We need the front skin of an electrical enclosure door, 3,000 a year, for indoor use with hosed water. Datum: the centre of its outer face.

- The cabinet's sealing edge presses a gasket on its back, along a 369 x 2130 mm loop. Nothing may pierce the skin inside it.
- The handle stands 214.5 mm left of centre. Three 4.2 mm screws enter it from behind at heights 0 and ±123; its plastic body shrinks and swells lengthwise. Two 8 mm posts pass through, their centres running between heights 33 and 82.
- For the other hand the skin is turned end for end and the handle refitted upright.
- Hinges, at heights ±312.5 and ±937.5, each bring 17 Nm through a 37 x 200 mm plate, centred 212 mm right.

Room: 475 x 2175 mm, with the cabinet frame 36 mm behind the face. Bare mass: 15 kg at most.

A flat sheet this tall would bow between the hinges, so I fold it into a tray, 469 x 2166 mm with 16 mm flanges. At 1.5 mm thick the face weighs 469 × 2166 × 1.5 × 7.85e-6 = 12.0 kg and the flanges about 0.9. In 2 mm the face alone would pass 15 kg.

DC01 folds and welds well, and laser and press brake need no special tool. The end flanges stand between the side ones with a 0.2 mm seam at each corner, which is welded and dressed before powder coating. 

All openings lie on the handle's line, outside the gasket. The posts get a slot 9.5 mm wide and 58.5 long, centred 57.5 mm above the middle, and a second one as far below for the other hand. The middle screw has a round 4.5 mm hole that places the handle. The outer two have slots 6 mm long, so the plastic can move.

The model, in build123d:

```python
"""Leaf. A tray whose end flanges stand between the side ones; the handle's openings serve either hand.

Seen from the front, x points right, y down and z toward the cabinet, from the centre of the outer face.
"""

from math import atan2, degrees, dist, sqrt
from build123d import *

WIDTH = 469
HEIGHT = 2166
FLANGE = 16
SHEET = 1.5
BEND_R = 2.5
CORNER_GAP, RELIEF = 0.2, 0.8  # the corner seams, welded and dressed before the coat, are drawn as folded
M4_HOLE = 4.5
HANDLE_X = 20 - WIDTH / 2
FIXINGS = [(0, y) for y in (-123, 0, 123)]
PIVOT, KNEE, ANCHOR, LIFT = (87.5, 13), (52, 18), (-40, 10.5), 60
POST_D = 8
POSTS = (62, 82)
LINK_L = dist(KNEE, ANCHOR)


def toggle(lift):
    """How far the handle's posts travel, and the slope of the link that moves them, when its lever is lifted by so many degrees."""
    arm = (Vector(KNEE) - Vector(PIVOT)).rotate(Axis.Z, -lift)
    rise = PIVOT[1] + arm.Y - ANCHOR[1]
    run = sqrt(LINK_L**2 - rise**2)
    return PIVOT[0] + arm.X - ANCHOR[0] - run, degrees(atan2(rise, run))


STROKE = toggle(LIFT)[0]
TRACK_Y, TRACK_L = (sum(POSTS) - STROKE) / 2, POSTS[1] - POSTS[0] + STROKE


def folded(points, t, r):
    """Section of a sheet, bent to the inside radius r, that lies to the left of a line through the points."""
    p = [Vector(q) for q in points]
    radii = [r + t if (b - a).cross(c - b).Z > 0 else r for a, b, c in zip(p, p[1:], p[2:])]
    with BuildSketch(mode=Mode.PRIVATE) as section:
        with BuildLine():
            FilletPolyline(points, radius=radii)
            offset(amount=t, side=Side.LEFT)
        make_face()
    return section.sketch


def handle_openings():
    with BuildSketch(mode=Mode.PRIVATE) as openings, Locations((HANDLE_X, 0)):
        with Locations((0, TRACK_Y), (0, -TRACK_Y)):
            SlotCenterToCenter(TRACK_L, POST_D + 1.5, rotation=90)
        with Locations(FIXINGS[1]):
            Circle(M4_HOLE / 2)
        with Locations(FIXINGS[::2]):  # slots, as the housing shrinks and swells
            SlotCenterToCenter(1.5, M4_HOLE, rotation=90)
    return openings.sketch


x, y, bend = WIDTH / 2, HEIGHT / 2, BEND_R + SHEET
with BuildPart() as leaf:
    with BuildSketch(Plane.XZ):
        add(folded([(-x, FLANGE), (-x, 0), (x, 0), (x, FLANGE)], SHEET, BEND_R))
    extrude(amount=y, both=True)
    with BuildSketch(), GridLocations(0, HEIGHT, 1, 2):
        Rectangle(2 * (x - bend), 2 * bend)
        with GridLocations(2 * (x - bend) - RELIEF, 0, 2, 1):
            Rectangle(RELIEF, 2 * (bend + RELIEF))
    extrude(amount=SHEET, mode=Mode.SUBTRACT)
    with BuildSketch(Plane.YZ):
        add(folded([(-y, FLANGE), (-y, 0), (y, 0), (y, FLANGE)], SHEET, BEND_R))
    extrude(amount=x - bend - RELIEF, both=True)
    with BuildSketch(Plane.XY.offset(bend)), GridLocations(0, HEIGHT - SHEET, 1, 2):
        Rectangle(2 * (x - SHEET - CORNER_GAP), SHEET)
    extrude(amount=FLANGE - bend)
    with BuildSketch():
        add(handle_openings())
    extrude(amount=SHEET, mode=Mode.SUBTRACT)

result = leaf.part
```
